This base joins the running gear, tanks and battery of a 230 kg floor-washing robot. 300 a year; wet. Datum: drive axle centre, x forward, y left, mm.
- Room: y ±297, x −270 to 505; nose R750, front corners R290 about x 227, rear R365 about x 27.
- Rails welded below at y ±229.
- 80 mm motors rise through at (201,−112) and (166,112), drifting 5 forward, 3 back. Between them passes a 20 mm lifting rod (138,0), drifting 5 forward, 3 back.
- M6 through: tanks (−135,±205) (−45,±145) (60,±143), front (451.5,±125.5). M5 through: bumper (486,±90).
- M6 held: battery (335,±182), pedal (−240,±30), valve (208,240).
- M5 held: (−244.6,±148) (190,−218) (240,−218) (−140,−55) (−115,±30) (−80,±30). M4 held: (365,115) (439,115).
- G1/2 drain fitting (392,−190).
- Slanting 42 mm hoses (−199,±186); exhaust hose, gripped (272,250); tank outlet, 44 mm (−90,−185), leading left.
- Grommet holes: 30 mm (376,200); 20 mm (300,200) (−200,±42); 12 mm (300,−216) (400,175).
- Lifting rope (−166,0), swivel access (8,0), filter drips (110,255).

Nearly everything here is a hole in one plane, so the part is a flat S235 plate, laser-cut in one go, then tapped. No bends are needed, because the rails below give it depth.

It is 6 mm thick. An M6 thread then has one diameter of engagement, and screws can be driven from one side without nuts that nobody could reach under the tanks.

The motors share one opening, 164 × 330 mm with 20 mm corners. At its front the nearer motor has 13 mm, and 8 mm once it has drifted forward; at the sides there are about 13 mm. This leaves a strip 128 mm wide on each flank, from y 165 to 293, and the rail runs down its middle.

The outline stays 4 mm inside the flanks and nose of its room. The two slanting hoses get notches turned 42°, 54 mm wide and 48 mm deep from the plate's edge, since a round hole of hose size would chafe them. The exhaust hole is 40.5 mm, so that it grips the 42 mm hose. The 6 mm rail beside it reaches 2 mm under its edge, in the way of a hose pushed right through and of the rail's outer weld. So the hose ends flush with the plate's underside, where the rail's top edge stops it, and the outer weld is left out from x 252 to 292.

The part in FreeCAD (millimetres):

```python
"""Frame plate. z = 0 is its underside, 160 mm above the drive axle's centre."""

import FreeCAD as App
import Part
from FreeCAD import Vector
from math import cos, radians, sin, sqrt

RIGHT, LEFT = -1, 1
SIDES = (RIGHT, LEFT)
PLATE_T = 6
BASE_NOSE = 504
CROWN_R = 750
FLANK_X, CORNER_X = 27, 227
BASE_CORNER_R = 290
BASE_REAR_R = 365
COVER_T = 3
HOSE_Y = 186
HOSE_D = 42
DRAIN_AT = (-90, -185)
TANK_FEET = [(-135, 205), (-45, 145), (60, 143)]
LOWER_HALF = 297
LUG_ANGLE, LUG_INSET = 51.5, 18
BUMPER_TOP_BOLT = (486, 90)
WELL_X, WELL_HALF = (90, 254), 165
BULKHEAD_X = 256
BULKHEAD_T = 4
BULKHEAD_FACE = BULKHEAD_X + BULKHEAD_T
BRACKET_T = 4
TAIL_X = -268
NOSE_FRAME_T, NOSE_MOVES, NOSE_PAD, NOSE_PAD_HOLE = 2, [8.4, 3.6, (3, 16.3), 28, (3, 65.3), 26], (27, 28), 12
TRUNK_D = 38
TRUNK_LANE_Y = -192
TRUNK_TUNNEL_Y = -81
WHEEL_LEAD_D = 10
CLIP_FOOT = 7
OVERFLOW_AT, WATER_AT, WHEEL_LEAD_AT, EDGE_LEAD_AT, SPEAKER_LEAD = (376, 200), (300, 200), (-200, 42), (300, -216), (400, 175)
GROMMETS = {30: [OVERFLOW_AT], 20: [WATER_AT, (WHEEL_LEAD_AT[0], -WHEEL_LEAD_AT[1]), WHEEL_LEAD_AT], 12: [EDGE_LEAD_AT, SPEAKER_LEAD]}
DRIP_AT = (110, 255)
NOZZLE_AT = (392, -190)
VALVE_FOOT = (208, 240)
PEDAL_BOLT = (-240, 30)
SWIVEL_X = 8
ROPE_X = -166
BATTERY = (175, 320, 290)
BATTERY_X = BULKHEAD_FACE
STRAP_X = 335
BATTERY_PLAY = 0.5
EAR = 10
SPEAKER, SPEAKER_AT = (64, 56, 34), (402, 115)


def slot(length, width, centre=(0, 0), angle=0):
    """A cutter through the plate, rounded at both ends."""
    a, r = (length - width) / 2, width / 2
    wire = Part.Wire([
        Part.LineSegment(Vector(-a, -r, 0), Vector(a, -r, 0)).toShape(),
        Part.Arc(Vector(a, -r, 0), Vector(a + r, 0, 0), Vector(a, r, 0)).toShape(),
        Part.LineSegment(Vector(a, r, 0), Vector(-a, r, 0)).toShape(),
        Part.Arc(Vector(-a, r, 0), Vector(-a - r, 0, 0), Vector(-a, -r, 0)).toShape(),
    ])
    cutter = Part.Face(wire).extrude(Vector(0, 0, PLATE_T + 2))
    place = App.Placement(Vector(centre[0], centre[1], -1), App.Rotation(Vector(0, 0, 1), angle))
    return cutter.transformed(place.toMatrix())


def short_arc(centre, radius, start, end):
    middle = centre + (start + end - centre * 2).normalize() * radius
    return Part.Arc(start, middle, end).toShape()


def body_plan(half, corner_x, corner_r, nose, rear, inset, rear_r, rear_x):
    """The body's plan: flanks, corner arcs and crown; behind, arcs of rear_r from rear_x."""
    corner, crown = Vector(corner_x, half - corner_r, 0), Vector(nose - CROWN_R, 0, 0)
    r, big, apart = corner_r - inset, CROWN_R - inset, (corner - crown).Length
    along, way = (big**2 - r**2 + apart**2) / (2 * apart), (corner - crown).normalize()
    crease = crown + way * along + Vector(-way.y, way.x, 0) * sqrt(big**2 - along**2)
    y = half - inset
    tail = half - rear_r + sqrt((rear_r - inset) ** 2 - (rear - rear_x) ** 2)
    flanks = {}
    for s in SIDES:
        start, flank_end = Vector(corner_x, s * y, 0), Vector(rear_x, s * y, 0)
        flanks[s] = [
            short_arc(Vector(corner.x, s * corner.y, 0), r, Vector(crease.x, s * crease.y, 0), start),
            Part.LineSegment(start, flank_end).toShape(),
            short_arc(Vector(rear_x, s * (half - rear_r), 0), rear_r - inset, flank_end, Vector(rear, s * tail, 0)),
        ]
    front = Part.Arc(Vector(crease.x, -crease.y, 0), Vector(nose - inset, 0, 0), crease).toShape()
    back = Part.LineSegment(Vector(rear, tail, 0), Vector(rear, -tail, 0)).toShape()
    return Part.Face(Part.Wire([front, *flanks[LEFT], back, *flanks[RIGHT][::-1]]))


def box_cutter(xs, ys, radius):
    """A cutter through the plate with rounded upright edges."""
    box = Part.makeBox(xs[1] - xs[0], ys[1] - ys[0], PLATE_T + 2, Vector(xs[0], ys[0], -1))
    upright = [e for e in box.Edges if e.BoundBox.ZLength > PLATE_T]
    return box.makeFillet(radius, upright)


def both(x, y):
    return [(x, s * y) for s in SIDES]


HOSE_FOOT_X = -199
SPEAKER_SCREWS = [(SPEAKER_AT[0] + s * (SPEAKER[0] + EAR) / 2, SPEAKER_AT[1]) for s in SIDES]
LUG_TURN, LUG_R = radians(90 + LUG_ANGLE), BASE_REAR_R - LUG_INSET
COVER_LUGS = both(FLANK_X + LUG_R * cos(LUG_TURN), LOWER_HALF - BASE_REAR_R + LUG_R * sin(LUG_TURN))
STRAP_BOLTS = both(STRAP_X, BATTERY[1] / 2 + 22)
TRUNK_CLIP_REACH = TRUNK_D / 2 + CLIP_FOOT
TRUNK_CLIP_SCREWS = [(x, TRUNK_LANE_Y - TRUNK_CLIP_REACH) for x in (190, 240)] + [(-140, TRUNK_TUNNEL_Y + TRUNK_CLIP_REACH)]
LEAD_CLIP_SCREWS = [p for x in (-115, -80) for p in both(x, WHEEL_LEAD_AT[1] - WHEEL_LEAD_D / 2 - CLIP_FOOT)]
BATTERY_STOP_X = BATTERY_X + BATTERY[0] + BATTERY_PLAY


def nose_half():
    """Half the width inside the nose frame: a number goes straight on, (radius, angle) turns left."""
    inset = COVER_T + NOSE_FRAME_T / 2
    roll, *wing = NOSE_MOVES
    y, heading = 0, 0
    for move in [(CROWN_R - inset, roll), *wing]:
        if isinstance(move, tuple):
            radius, angle = move
            y += radius * (sin(radians(heading + angle)) - sin(radians(heading)))
            heading += angle
        else:
            y += move * cos(radians(heading))
    return y - NOSE_FRAME_T / 2


NOSE_HALF = nose_half()
NOSE_FEET = both(BATTERY_STOP_X + BRACKET_T + NOSE_PAD_HOLE, NOSE_HALF - NOSE_PAD[1] / 2)

EXHAUST_FOOT = (272, 250)  # the hose ends flush with the underside; the rail's outer weld is left out from x 252 to 292
G_HALF = 21

plan = body_plan(LOWER_HALF, CORNER_X, BASE_CORNER_R, BASE_NOSE + 1, TAIL_X, 4, BASE_REAR_R, FLANK_X)
cuts = [box_cutter(WELL_X, (-WELL_HALF, WELL_HALF), 20), slot(82, 48, (DRAIN_AT[0], DRAIN_AT[1] + 17), 90)]
cuts += [slot(100, 54, (HOSE_FOOT_X - 17, s * (HOSE_Y + 15)), -s * 42) for s in SIDES]
holes = [(6.6, [p for x, y in TANK_FEET for p in both(x, y)] + NOSE_FEET), (5.5, both(*BUMPER_TOP_BOLT)), (40, [(ROPE_X, 0)]), (30, [(SWIVEL_X, 0)]), (24, [DRIP_AT]), (HOSE_D - 1.5, [EXHAUST_FOOT])]
holes += [(6, STRAP_BOLTS + both(*PEDAL_BOLT) + [VALVE_FOOT]), (G_HALF, [NOZZLE_AT]), (4, SPEAKER_SCREWS), (5, COVER_LUGS + TRUNK_CLIP_SCREWS + LEAD_CLIP_SCREWS), *GROMMETS.items()]
cuts += [Part.makeCylinder(d / 2, PLATE_T + 2, Vector(x, y, -1)) for d, places in holes for x, y in places]

result = plan.extrude(Vector(0, 0, PLATE_T)).cut(cuts)
Part.show(result)
```
